Every channel of our 96-channel air-displacement pipettor needs a seal round its piston: 28,800 a year, plus spares.

The piston is ground stainless, 4 mm in diameter, moves 18.4 mm and may sit slightly off centre. It comes down through a 4.5 mm hole in the roof of a 6.5 mm bore. The seal lies against that roof.

From below, a screwed-in nozzle holds it there. The nozzle's end is a flat ring, 5.4 mm inside and 6.3 mm outside, and stops 1.6 mm from the roof. Inside the ring is a free space 1.5 mm deep; the air chamber follows below.

The seal must be airtight both at its seat and on the piston. All 96 move together by hand, so aim for no more than 0.1 N of drag each. It is greased, and meets air and some ethanol vapour but never the sample. A worn one is changed by unscrewing its nozzle.

Two jobs pull in opposite directions: the seat wants firm squeeze, the piston hardly any. So the seal has a thick flange for one and a thin lip for the other.

The flange is 6.3 mm across and 2 mm thick. In the 1.6 mm gap it is squeezed by 20%, and a moulding tolerance of ±0.2 mm keeps that between 11 and 27%. Its bore tapers from 5 to 4.2 mm, so the squeezed rubber has room to bulge without gripping the piston.

The lip reaches 0.8 mm into the nozzle's free space and thins to 0.25 mm. Its 3 mm mouth is only stretched over the 4 mm piston, so it follows one that sits off centre. I estimate 0.1 N of drag, to be tested.

Greased FKM of 60 Shore A stands ethanol vapour. The shape narrows steadily towards the lip, so it leaves a plain two-part mould. The mould parts at the flange's back, but its core also meets the cavity at the lip's mouth, and flash there would lie on the sealing edge. So the core must end in a 3.5 mm disc that forms the lip's end face. The two then meet at the lip's outer edge, and the 3 mm mouth stretches by 17% to come off the disc, less than it does on the piston.

The model, in OpenSCAD:

```openscad
// Piston seal. The flange is clamped by the nozzle and bulges clear of the piston. The thin lip is only stretched over it, and bears with about 0.4 N.

$fn = 96;

SEAL_T = 2;
SEAL_BORES = [5, 4.2];
LIP_D = 3;
LIP_L = 0.8;
LIP_T = 0.25;
LIP_ROOM = [5.4, 1.5];

lip = LIP_D / 2;
end = -SEAL_T - LIP_L;

// A half section of (radius, z) corners, revolved.
rotate_extrude()
    polygon([
        [SEAL_BORES[0] / 2, 0],
        [SEAL_BORES[1] / 2, -SEAL_T],
        [lip, end],
        [lip + LIP_T, end],
        [LIP_ROOM[0] / 2, -SEAL_T],
        [3.15, -SEAL_T],
        [3.15, 0]
    ]);
```
